An inductive switch has to report that a robot's arm is fully drawn back, because the press may close on that signal. This part makes the switch respond.

Use the carriage's front face as datum. The switch stands on it, 18 mm long forwards and 17 mm high, with a range of 5 mm. At home the arm's aluminium head block stops 45 mm in front of the datum. The block's side is parallel to the switch's sensing face and 4.7 mm from it, and has two M3 threads 56 mm in front of the datum, 5 mm above and below the switch's middle. The arm arrives at up to 1.1 m/s and must touch neither carriage nor switch. We build 300 a year.

The head block stops well ahead of the switch and is aluminium, which an inductive switch sees poorly. So I bring steel back to it: a flat tongue of 2.66 mm DC01, laser-cut and zinc plated.

Screwed flat on the block's side, its outer face comes 2 mm from the switch. That is well inside the 5 mm range, yet leaves room for the arm's play. The tongue is 60 mm long and ends 3 mm in front of the carriage, so at home it covers 15 of the switch's 18 mm. Its 20 mm height covers the full 17 mm of the sensing face.

Two 3.4 mm holes one above the other keep it level. It weighs about 25 g, so the stop at the end of the stroke hardly loads the screws.

The part in OpenSCAD (millimetres):

```openscad
// Flag. x = 0 is the head block's rear face, at home 45 mm in front of the datum; x points forwards, y up, and z from the block's side to the switch.
//
// CARRIAGE_FRONT and HEAD_X are both counted from a zero 55 mm behind the datum.

$fn = 96;

BOTH = [1, -1];
CLEAR_3 = 3.4;
STOUT = 2.66;
CARRIAGE_FRONT = 55;
HEAD_X = 100;
HEAD_L = 22;
FLAG_SCREWS = [for (s = BOTH) [HEAD_L / 2, s * 5]];
eps = 0.01;


module oblong(u0, u1, v0, v1, r = 0) {
    translate([u0, v0])
        offset(r) offset(delta = -r)
            square([u1 - u0, v1 - v0]);
}


module flag() {
    difference() {
        linear_extrude(STOUT)
            oblong(CARRIAGE_FRONT + 3 - HEAD_X, HEAD_L - 4, -10, 10, 2);
        for (at = FLAG_SCREWS)
            translate([at[0], at[1], -eps])
                cylinder(d = CLEAR_3, h = STOUT + 2 * eps);
    }
}


flag();
```
